Body of a small air gripper: it guides two jaws and closes the cylinder. Origin: centre of jaw face; Z towards the cap, front at -Y; mm.

- Jaws: I-section 13.94 wide, web 8.5, grooves z 7.5–12, top z 15.5; slide 4 along X.
- Cap: 42x27 at z 25; spigot 23.4x3.2; M3 screws on 29x10, 3.3 deep; 2x6 dowel, half in, at (-18.5, 5.5).
- Rod: 6.95, O-ring 7x1.5; piston stops at z 21.
- Air: enters at (12, -8.4), O-ring 1.5x1; exhaust must hold the 276 mm² piston near 0.3 m/s.
- Cover: 13x24x1.5, R2.5, flush; M2 on 6x18.
- Side mounting: M3 cap screws, x ±17.5, z 19, either face.
- Brackets: M3, both ends, y 10.25, z 5 and 12.
- Nipple: front, z 9; shank 3.5, head 4.8x1.5, length 4.5.
- Load: jaw tilt, 130 N.
- Under 60 g; 1,000 yearly.

Steel would weigh about 130 g, so the block is 7075-T6, milled from bar and hard anodised to give the slides a wearing surface.

The guide runs through from end to end, so cutters can pass along it. Two ribs, 4.44 mm high and 8.9 mm apart, fill the jaws' grooves with 0.06 mm of play before coating. Walls of 6.5 mm stand behind them. The jaw tilt puts 65 N on each rib, which projects only 2.55 mm.

Between the guide's roof at 15.7 mm and the piston stop at 21 mm, a 5.3 mm partition holds the 7 mm rod bore and its seal groove. The spigot seat is 23.5 mm, with a 30 degree lead-in for the cap's seal.

The air passes a 0.8 mm hole, small enough to throttle the exhaust to about 0.3 m/s, and then a crescent milled into the side of the seat. The nipple's 1.5 mm grease way goes through the front rib. The side-mounting holes are counterbored from both faces.

The part in build123d (millimetres):

```python
"""Housing."""

import math
from build123d import *

LENGTH, WIDTH = 42, 27
HOUSING_H = 25
EDGE_R = 1  # upright and lower edges of the housing
EDGE_END, EDGE_PILOT = 22, 3  # the upright rounding runs out here, round a cutter with this pilot
SEAM_CHAMFER = 0.2
LEAD_IN = 0.3
DRILL_POINT = 140
REAM_STOCK, REAM_ROOM = 0.2, 0.6  # a reamed hole is drilled this much smaller, and this much deeper
M2 = (2, 0.4, 1.6)
M3 = (3, 0.5, 2.5)
M3_CLEAR = 3.2
GUIDE_PLAY = 0.06  # anodising takes 0.025 of it, and each jaw is ground to its housing
SCREW_PITCH = (29, 10)
SCREW_TAP, SCREW_DRILL = 4.1, 4.9  # depths in the housing
CROSS_PITCH, CROSS_Z, CROSS_BORE_D, CROSS_MOUTH = 35, 19, 5.8, 6.1  # for ISO 4762 M3 screws
CROSS_BORE_DEPTH = 5.5
NIPPLE_Z = 9
NIPPLE_HEAD_H = 1.5
NIPPLE_SHANK_D = 3.5
NIPPLE_SEAT_D = 4.9
NIPPLE_REAM = 4.8
NIPPLE_DRILL = 5.4
GREASE_D = 1.5
GUIDE_W, WEB_W, JAW_TOP = 14, 8.5, 15.5
GROOVE_Z = (7.5, 12)
GUIDE_CLEAR = 0.2  # at the faces that don't bear
RIB_Z = (GROOVE_Z[0] + GUIDE_PLAY / 2, GROOVE_Z[1] - GUIDE_PLAY / 2)
RIB_GAP, ROOF_W, ROOF_Z = WEB_W + 2 * GUIDE_CLEAR, GUIDE_W + 2 * GUIDE_CLEAR, JAW_TOP + GUIDE_CLEAR
COVER_L, COVER_W, COVER_T, COVER_R, COVER_CLEAR = 13, 24, 1.5, 2.5, 0.2
COVER_PITCH = (6, 18)
COVER_TAP = 4.4
COVER_DRILL = 5
BRACKET_Y, BRACKET_Z = (WIDTH + GUIDE_W) / 4, (5, 12)
SENSING_TAP, SENSING_DRILL, SENSING_MOUTH = 6.5, 7.5, 3.4
ROD_BORE_D = 7
SEAT_D, SEAT_Z = 23.5, 21  # the housing's seat for the spigot, and its floor
SEAL_LEAD, SEAL_ANGLE = 0.6, 30  # lead-ins that a seal passes
DOWEL_AT = (-18.5, 5.5)
DOWEL_D = 2
DOWEL_L = 6
DOWEL_MOUTH = 2.4
ROD_GROOVE = (9.5, 2, 18.4)
RISER_RECESS = (3.8, 0.8)
RISER_AT = (12, -8.4)
RISER_DEPTH = 3.5
CRESCENT_H = 1.5
THROTTLE_D = 0.8  # the riser in the housing is a fixed throttle: it meters the rod side's exhaust, and at the open stop spares the hooks through which the piston drives the jaws
CLOSE_CRESCENT = (10, 10, SEAT_Z)
CLOSE_ANGLE = -42  # where the closing crescent lies round the axis: on the riser, and clear of the cap screw
UP = (Align.CENTER, Align.CENTER, Align.MIN)
SIDES = (Plane.XZ.offset(WIDTH / 2), Plane((0, WIDTH / 2, 0), (-1, 0, 0), (0, 1, 0)))  # front and rear; their y is the height
SEAL_FLARE = SEAL_LEAD * math.tan(math.radians(SEAL_ANGLE))


def corners(pitch):
    """The four points of a rectangular hole pattern."""
    return [(i * pitch[0] / 2, j * pitch[1] / 2) for i, j in ((-1, -1), (1, -1), (1, 1), (-1, 1))]


def pair(pitch, y=0):
    """Two points, evenly to the left and right of the middle."""
    return [(-pitch / 2, y), (pitch / 2, y)]


def guide_outline(grow=0):
    """The guide's section as (y, z): an open channel, two ribs, and a T-slot above them; wider all round by grow."""
    wall, rib, slot = GUIDE_W / 2 + grow, RIB_GAP / 2 + grow, ROOF_W / 2 + grow
    half = [(wall, -1), (wall, RIB_Z[0] + grow), (rib, RIB_Z[0] + grow), (rib, RIB_Z[1] - grow), (slot, RIB_Z[1] - grow), (slot, ROOF_Z + grow)]
    return half + [(-y, z) for y, z in reversed(half)]


def point_length(d):
    """How far a drill's point reaches past its full diameter."""
    return d / 2 / math.tan(math.radians(DRILL_POINT / 2))


def blind_hole(d, depth, drill_d, drill_depth, mouth=0):
    """A tapped or reamed hole down from z = 0, with its drilling, drill point and countersunk mouth."""
    top = [(mouth / 2, 0), (d / 2, (d - mouth) / 2)] if mouth else [(d / 2, 0)]
    step = [(d / 2, -depth), (drill_d / 2, -depth)] if d > drill_d else []
    with BuildPart(mode=Mode.PRIVATE) as hole:
        with BuildSketch(Plane.XZ):
            Polygon((0, 0), (0, -drill_depth - point_length(drill_d)), (drill_d / 2, -drill_depth), *step[::-1], *top[::-1], align=None)
        revolve(axis=Axis.Z)
    return hole.part


def edge_run_out():
    """What the corner-rounding cutter sweeps where it stops: its axis is z, the face that it rounds is z = 0."""
    pilot = EDGE_PILOT / 2
    with BuildPart(mode=Mode.PRIVATE) as cutter:
        with BuildSketch(Plane.XZ):
            Rectangle(pilot + EDGE_R, EDGE_R, align=(Align.MIN, Align.MAX))
            with Locations((pilot + EDGE_R, -EDGE_R)):
                Circle(EDGE_R, mode=Mode.SUBTRACT)
        revolve(axis=Axis.Z)
    return cutter.part


run_out = edge_run_out()
screw_hole = blind_hole(M3[0], SCREW_TAP, M3[2], SCREW_DRILL)
cover_hole = blind_hole(M2[0], COVER_TAP, M2[2], COVER_DRILL)
dowel_hole = blind_hole(DOWEL_D, DOWEL_L / 2, DOWEL_D - REAM_STOCK, DOWEL_L / 2 + REAM_ROOM, DOWEL_MOUTH)
nipple_hole = blind_hole(NIPPLE_SHANK_D, NIPPLE_REAM, NIPPLE_SHANK_D - REAM_STOCK, NIPPLE_DRILL)
bracket_hole = blind_hole(M3[0], SENSING_TAP, M3[2], SENSING_DRILL, SENSING_MOUTH)
with BuildPart() as housing:
    # Block with rounded edges, which run out to sharp corners under the cap
    Box(LENGTH, WIDTH, EDGE_END, align=UP)
    fillet(housing.edges().filter_by_position(Axis.Z, 0, EDGE_END - 1), EDGE_R)
    with Locations((0, 0, EDGE_END)):
        Box(LENGTH, WIDTH, HOUSING_H - EDGE_END, align=UP)
    chamfer(housing.edges().group_by(Axis.Z)[-1], SEAM_CHAMFER)
    with Locations(*SIDES), Locations(*pair(LENGTH + EDGE_PILOT, EDGE_END)):
        add(run_out, mode=Mode.SUBTRACT)

    # Jaw guide, with a lead-in at each mouth
    for x, grow in ((-LENGTH / 2, LEAD_IN), (LEAD_IN - LENGTH / 2, 0), (LENGTH / 2 - LEAD_IN, 0), (LENGTH / 2, LEAD_IN)):
        with BuildSketch(Plane.YZ.offset(x)):
            Polygon(*guide_outline(grow), align=None)
    loft(ruled=True, mode=Mode.SUBTRACT)

    # Recess and threads for the wedge cover
    with BuildSketch():
        RectangleRounded(COVER_L + 2 * COVER_CLEAR, COVER_W + 2 * COVER_CLEAR, COVER_R + COVER_CLEAR)
    extrude(amount=COVER_T, mode=Mode.SUBTRACT)
    with Locations(Plane((0, 0, COVER_T), z_dir=(0, 0, -1), x_dir=(1, 0, 0))), Locations(*corners(COVER_PITCH)):
        add(cover_hole, mode=Mode.SUBTRACT)

    # Spigot seat, rod bore and rod seal groove
    seat, rod = SEAT_D / 2, ROD_BORE_D / 2
    with BuildSketch(Plane.XZ):
        Polygon((0, ROOF_Z), (rod + LEAD_IN, ROOF_Z), (rod, ROOF_Z + LEAD_IN), (rod, SEAT_Z - LEAD_IN), (rod + LEAD_IN, SEAT_Z), (seat, SEAT_Z),
                (seat, HOUSING_H - SEAL_LEAD), (seat + SEAL_FLARE, HOUSING_H), (0, HOUSING_H), align=None)
        with Locations((0, ROD_GROOVE[2])):
            Rectangle(ROD_GROOVE[0] / 2, ROD_GROOVE[1], align=(Align.MIN, Align.CENTER))
    revolve(axis=Axis.Z, mode=Mode.SUBTRACT)

    # Closing air: the throttled riser with its O-ring recess, and a crescent from it to the rod side
    with Locations((0, 0, CLOSE_CRESCENT[2])), PolarLocations(CLOSE_CRESCENT[1], 1, CLOSE_ANGLE):
        Cylinder(CLOSE_CRESCENT[0] / 2, CRESCENT_H, align=UP, mode=Mode.SUBTRACT)
    with Locations((*RISER_AT, HOUSING_H)):
        add(blind_hole(THROTTLE_D, 0, THROTTLE_D, RISER_DEPTH), mode=Mode.SUBTRACT)
        Hole(RISER_RECESS[0] / 2, RISER_RECESS[1])

    # Threads for the cap screws and the hole for the dowel
    with Locations((0, 0, HOUSING_H)):
        with Locations(*corners(SCREW_PITCH)):
            add(screw_hole, mode=Mode.SUBTRACT)
        with Locations(DOWEL_AT):
            add(dowel_hole, mode=Mode.SUBTRACT)

    # Cross holes, counterbored from both sides
    with Locations(*SIDES), Locations(*pair(CROSS_PITCH, CROSS_Z)):
        CounterBoreHole(M3_CLEAR / 2, CROSS_BORE_D / 2, CROSS_BORE_DEPTH, WIDTH / 2)
        CounterSinkHole(M3_CLEAR / 2, CROSS_MOUTH / 2, CROSS_BORE_DEPTH, 90)

    # Threads for a switch bracket at each end
    with Locations(*[Location((side * LENGTH / 2, BRACKET_Y, z), (0, side * 90, 0)) for side in (-1, 1) for z in BRACKET_Z]):
        add(bracket_hole, mode=Mode.SUBTRACT)

    # Seat of the grease nipple, and the grease way through the front rib
    with Locations(SIDES[0]), Locations((0, NIPPLE_Z)):
        add(nipple_hole, mode=Mode.SUBTRACT)
        CounterBoreHole(GREASE_D / 2, NIPPLE_SEAT_D / 2, NIPPLE_HEAD_H, WIDTH / 2)

result = housing.part
```
